Drive electronics sit outside the vehicle's sealed hull, one box a side, so a dead one can be swapped in minutes. Design the box's body: floor, inner wall and outer wall. Two 3 mm end plates and a gasketed top lid are separate parts.

Depth is from the hull wall, x from the middle, z from the ground. The wall has M6 studs at x ±97, z 158 and 182, with 1.6 mm washers. A blind-mating connector, 136 x 22, is centred at x 0, z 170, with M3 screws at x ±73. Inside go two drives, 30 x 108 x 62, one on each end plate, a board 90 x 100 with holes 80 x 90 apart, and a breaker with a 12.7 mm flatted bushing, worked from outside. Guard tubes, 16 mm thick, run outward at x ±115, z 140, and the box must drop out between them. Their feet, plates 4.8 mm thick on the wall, reach in to x ±104 and up to z 151, with 4 mm corners. The hull's rim overhangs from z 233. Filled, it weighs up to 3 kg; allow 3 g. IP65. Sixty a year.

Three walls in a row make a U, so the body is one laser-cut blank of 3 mm 5052 with two folds. The end plates are welded in, which leaves the top and the openings for connector, breaker and screws to seal.

It is 170 mm long. Between the end plates that gives 164, and with two 30 mm drives there are 104 for the 90 mm board. It is 163 deep and 86 high, from z 135 to 221, below the hull's rim.

The inner wall runs on past the ends as two ears, to x ±105. They put the stud holes outside the box, so the nuts need no seal and a socket reaches them. The guard tubes' inner sides are at 107, so it drops past them with 2 mm a side. The ears start at z 149, and their rounded lower corners miss the tubes' feet by 1.2 mm; drawing the box off its studs takes it clear of the feet before it drops.

At 3 g the box pulls with 90 N about 82 mm out. Over the studs' 24 mm that is 154 N on each upper one, and 12 mm from the end plate the ear bends with under 60 MPa.

The outer wall has a flatted hole, which keeps the breaker from turning. The floor's four holes take blind standoffs.

CAD program (CadQuery, mm):

```python
"""Control box. Floor, outboard wall, and the inboard wall with its ears; the two ends are welded in.

The origin is the middle of the floor's underside, 83.3 mm out from the hull's wall and 135 mm above the ground; +y points outboard.
HULL_Y, CASE_Y0, CASE_Y1, CASE_Y and CONTROLLER_Y count from the vehicle's middle."""

import math
import cadquery as cq

HULL_Y = 70
GASKET_GAP = 1.6
RACK_Z = 170
RACK_SIZE = (136, 22, 16)
RACK_SCREW = 73
CASE_T = 3.04
CASE_R = 4
CASE_X, CASE_Y1, CASE_Z0, CASE_H, CASE_EAR, CASE_EAR_Z = 85, 235, 135, 86, 105, (149, 191)  # the boxes lie behind the guards
CASE_Y0 = HULL_Y + GASKET_GAP
CASE_W, CASE_Y = CASE_Y1 - CASE_Y0, (CASE_Y0 + CASE_Y1) / 2
CASE_STUDS = [(x, z) for x in (-97, 97) for z in (158, 182)]  # a socket wrench reaches their nuts between the guard's tubes
CASE_BREAKER_Z = 192
CONTROLLER_SIZE = (90, 100)
CONTROLLER_Y = 170
BOARD_EDGE = 5
BUSHING_D = 12.7
BUSHING_FLAT = 5.5
BUSHING_PLAY = 0.4
CLEAR = {3: 3.4, 4: 4.5, 5: 5.5, 6: 6.6, 8: 9}
SUNK = {3: 6.8, 6: 13.5}
STANDOFF_D = 4.2
SIDES = (-1, 1)
UP = (True, True, False)


def corners_of(x, y):
    return [(a * x, b * y) for a in SIDES for b in SIDES]


def board_holes(size):
    return corners_of(size[0] / 2 - BOARD_EDGE, size[1] / 2 - BOARD_EDGE)


def top(z):
    return cq.Workplane("XY", origin=(0, 0, z))


def side(y):
    """The face at y that looks to -y: sketch x is x, sketch y is z."""
    return cq.Workplane("XZ", origin=(0, y, 0))


RACK_SCREWS = [(s * RACK_SCREW, RACK_Z) for s in SIDES]
RACK_OPENING = [v + 1 for v in RACK_SIZE[:2]]

t, r, length = CASE_T, CASE_R, 2 * CASE_X
low, high = [z - CASE_Z0 for z in CASE_EAR_Z]
inboard = side(-CASE_W / 2)

# floor and walls
inside = top(t).box(length, CASE_W - 2 * t, CASE_H, centered=UP).edges("|X").edges("<Z").fillet(r)
box = top(0).box(length, CASE_W, CASE_H, centered=UP).edges("|X").edges("<Z").fillet(t + r).cut(inside)

# ears
ears = (
    side(-CASE_W / 2)
    .center(0, (low + high) / 2)
    .rect(2 * CASE_EAR, high - low)
    .extrude(-t)
    .edges("|Y")
    .fillet(4)
)
box = box.union(ears)

# rack opening and its screws, ISO 10642
opening = cq.Sketch().rect(*RACK_OPENING).vertices().fillet(2)
box = box.copyWorkplane(inboard).center(0, RACK_Z - CASE_Z0).placeSketch(opening).cutBlind(-t)
box = (
    box.copyWorkplane(inboard)
    .pushPoints([(x, z - CASE_Z0) for x, z in RACK_SCREWS])
    .cskHole(CLEAR[3], SUNK[3], 90, t + 1)
)

# hole for the breaker's bushing; the flat keeps the case from turning
radius, flat = (BUSHING_D + BUSHING_PLAY) / 2, BUSHING_FLAT + BUSHING_PLAY / 2
half = math.sqrt(radius**2 - flat**2)
box = (
    box.copyWorkplane(side(CASE_W / 2 - t))
    .center(0, CASE_BREAKER_Z - CASE_Z0)
    .moveTo(-half, flat)
    .threePointArc((0, -radius), (half, flat))
    .close()
    .cutBlind(-t)
)

# studs and the controller's standoffs
box = box.copyWorkplane(inboard).pushPoints([(x, z - CASE_Z0) for x, z in CASE_STUDS]).hole(CLEAR[6], t)
box = (
    box.copyWorkplane(top(t))
    .pushPoints([(x, y + CONTROLLER_Y - CASE_Y) for x, y in board_holes(CONTROLLER_SIZE)])
    .hole(STANDOFF_D, t)
)

result = box
```
